This block ends a hollow ram and carries the gripper's bracket square to it. The datum is the ram's axis at the block's underside.

- Below: the bracket, with 11 mm holes at x ±75, y ±54 and holes for 8 mm dowels at x ±50.
- Above, at height 38: the rail plate's end, x 75 to 90, y −68 to 78, with M6 threads at y 0 and ±34 and 6 mm dowels at y ±17, all at x 82.5.
- Front plate: inner face at y −68, M8 screws at x ±70, height 29. M8 threads for a port plate's screws run through it at x ±46, height 32.
- Sheet walls: inner faces at x −88 and y 78, M5 screws at ±23, height 13.

An air hose leaves through a 38 mm hole in the left wall, centred at height 53. An end stop bends the bracket's joint with 250 N m about x. Keep it light. 12 a year.

Squareness decides here, so the block is milled from 6061-T6 plate, and its underside is faced and reamed in one set-up. It fills the space between the walls: 178 × 146 × 38 mm.

The bracket's four M10 threads sit in full-height corners. 250 N m over 108 mm loads a pair with 2.3 kN, little for M10. The 8 mm dowels are blind, 15 mm deep in a 20 mm floor.

The hose hole's lower edge is at 34 mm, below the block's top. A recess down to the 20 mm floor therefore opens to the left, and to the front as well, which also saves weight.

The rail plate is screwed on from below. The M6 heads sink 22 mm, so 30 mm screws reach 14 mm into it. Its dowels enter one round hole and one slot.

The part in FreeCAD (millimetres):

```python
"""Ram foot."""

import FreeCAD as App
import Part
from FreeCAD import Vector
import math

RAM_X = 180
RAM_Y = 160
RAM_BACK = 15
RAM_FRONT = 12
SHELL_T = 2
RAM_BOLTS = (150, 108)
SLOT_X = 70
SLOT_SCREW_Z = 29
SHELL_FOOT_SCREWS, SHELL_FOOT_Z = 46, 13
RAM_FOOT_H, RAM_FOOT_FLOOR, RAM_FOOT_ROOM, FOOT_DOWELS = 38, 20, (112, 76), 100
RAM_FOOT_SCREWS, RAM_FOOT_DOWELS, RAM_FOOT_SINK = 34, 34, 22  # into the rail plate's end
PITCH = {4: 0.7, 5: 0.8, 6: 1, 8: 1.25, 10: 1.5, 12: 1.75, 16: 2}
CLEAR = {4: 4.5, 5: 5.5, 6: 6.6, 8: 9, 10: 11, 12: 13.5, 16: 17.5}
SINK = {4: 8, 5: 10, 6: 11, 8: 15, 10: 18}
CORE = {4: 3.3, 5: 4.2, 6: 5, 8: 6.8, 10: 8.5, 12: 10.2, 16: 14}
LEAD_IN = 0.5
DOWEL_PLAY, DOWEL_RUN, DOWEL_DEEP = 0.02, 2, 11  # the slot for the second dowel of a pair: room across and along, and its depth
X, Y, Z = Vector(1, 0, 0), Vector(0, 1, 0), Vector(0, 0, 1)


def grid(across, along, x=0, y=0):
    """The four corners of a hole pattern."""
    return [(x + i * across / 2, y + j * along / 2) for i in (-1, 1) for j in (-1, 1)]


def row(count, pitch, middle=0):
    return [middle + (k - (count - 1) / 2) * pitch for k in range(count)]


def level(points, z):
    return [(x, y, z) for x, y in points]


def drill(body, points, out, d, depth):
    """Holes from the face that looks along out."""
    for p in points:
        body = body.cut(Part.makeCylinder(d / 2, depth, Vector(*p), -out))
    return body


def tap(body, points, out, d, depth, core=None):
    """Blind threads; the tap drill goes three pitches further."""
    body = drill(body, points, out, d, depth)
    return drill(body, points, out, CORE[d], core or depth + 3 * PITCH[d])


def counterbore(body, points, out, thread, through, sink=None):
    body = drill(body, points, out, CLEAR[thread], through)
    return drill(body, points, out, SINK[thread], sink or thread + 0.5)


def seat(body, points, out, d, depth):
    """Fitting bores, with a lead-in."""
    body = drill(body, points, out, d, depth)
    for p in points:
        body = body.cut(Part.makeCone(d / 2 + LEAD_IN, d / 2, LEAD_IN, Vector(*p), -out))
    return body


def dowel_slot(x, y, angle, d=6):
    """It points at the pair's round hole, and takes up the scatter of their distance."""
    r, run = (d + DOWEL_PLAY) / 2, DOWEL_RUN / 2
    slot = Part.Face(Part.Wire([
        Part.LineSegment(Vector(-run, -r, 0), Vector(run, -r, 0)).toShape(),
        Part.Arc(Vector(run, -r, 0), Vector(run + r, 0, 0), Vector(run, r, 0)).toShape(),
        Part.LineSegment(Vector(run, r, 0), Vector(-run, r, 0)).toShape(),
        Part.Arc(Vector(-run, r, 0), Vector(-run - r, 0, 0), Vector(-run, -r, 0)).toShape(),
    ]))
    slot.Placement = App.Placement(Vector(x, y, 0), App.Rotation(Z, angle))
    return slot


def slotted(body, x, y, angle, top, depth=DOWEL_DEEP):
    """A fitting slot in the top face, with a lead-in."""
    outline = dowel_slot(x, y, angle).translated(Vector(0, 0, top - depth))
    body = body.cut(outline.extrude(Z * depth))
    middle = Vector(x, y, top)
    rim = [e for e in body.Edges
           if abs(e.BoundBox.ZMin - top) < 0.01 and e.CenterOfMass.distanceToPoint(middle) < 4]
    return body.makeChamfer(LEAD_IN, rim)


def rounded(*corners):
    """An outline through square corners (x, y) or (x, y, radius), counter-clockwise."""
    points = [Vector(c[0], c[1], 0) for c in corners]
    edges, ends = [], []
    for k, corner in enumerate(points):
        if len(corners[k]) < 3:
            ends.append((corner, corner))
            continue
        radius = corners[k][2]
        back = (points[k - 1] - corner).normalize() * radius
        ahead = (points[(k + 1) % len(points)] - corner).normalize() * radius
        middle = corner + (back + ahead) * (1 - math.sqrt(0.5))
        edges.append(Part.Arc(corner + back, middle, corner + ahead).toShape())
        ends.append((corner + back, corner + ahead))
    for k in range(len(ends)):
        edges.append(Part.LineSegment(ends[k - 1][1], ends[k][0]).toShape())
    return Part.Face(Part.Wire(Part.sortEdges(edges)[0]))


RAM_INSIDE = (SHELL_T - RAM_X / 2, RAM_FRONT - RAM_Y / 2, RAM_Y / 2 - SHELL_T)  # left, front, rear
BACK_MID = (RAM_X - RAM_BACK) / 2
FOOT_SCREW_AT = [(BACK_MID, y) for y in row(3, RAM_FOOT_SCREWS)]
FOOT_PIN_AT = [(BACK_MID, y) for y in row(2, RAM_FOOT_DOWELS)]
SHELL_FOOT_HOLES = row(2, SHELL_FOOT_SCREWS)


def ram_foot_outline():
    left, front, rear = RAM_INSIDE
    return rounded((left, front), (RAM_X / 2, front), (RAM_X / 2, rear), (left, rear, 3))


def ram_foot_room():
    """Open toward the side hole, and clear of the port plate's screws at the front."""
    x, y, front, left, r = RAM_FOOT_ROOM[0] / 2, RAM_FOOT_ROOM[1] / 2, -RAM_Y / 2 - 2, -RAM_X / 2 - 12, 10.5
    return rounded((left, -y, r), (-x, -y, 4), (-x, front, r), (x, front, r), (x, y, r), (left, y, r))


def make_ram_foot():
    """Its faced underside and two dowels set the tooling square; it is dowelled to the rail plate"""
    left, front, rear = RAM_INSIDE
    foot = ram_foot_outline().extrude(Z * RAM_FOOT_H)
    foot = foot.cut(ram_foot_room().translated(Z * RAM_FOOT_FLOOR).extrude(Z * RAM_FOOT_H))
    foot = tap(foot, level(grid(*RAM_BOLTS), 0), -Z, 10, 18, 21)
    foot = seat(foot, [(x, 0, 0) for x in row(2, FOOT_DOWELS)], -Z, 8, 15)
    foot = counterbore(foot, level(FOOT_SCREW_AT, 0), -Z, 6, RAM_FOOT_H, RAM_FOOT_SINK)
    foot = seat(foot, level(FOOT_PIN_AT[:1], RAM_FOOT_H), Z, 6, 11)
    foot = slotted(foot, *FOOT_PIN_AT[1], 90, RAM_FOOT_H)
    foot = tap(foot, [(x, front, SLOT_SCREW_Z) for x in (-SLOT_X, SLOT_X)], -Y, 8, 15)
    foot = tap(foot, [(left, y, SHELL_FOOT_Z) for y in SHELL_FOOT_HOLES], -X, 5, 12)
    foot = tap(foot, [(x, rear, SHELL_FOOT_Z) for x in SHELL_FOOT_HOLES], Y, 5, 12)
    return foot


result = make_ram_foot()
Part.show(result)
```
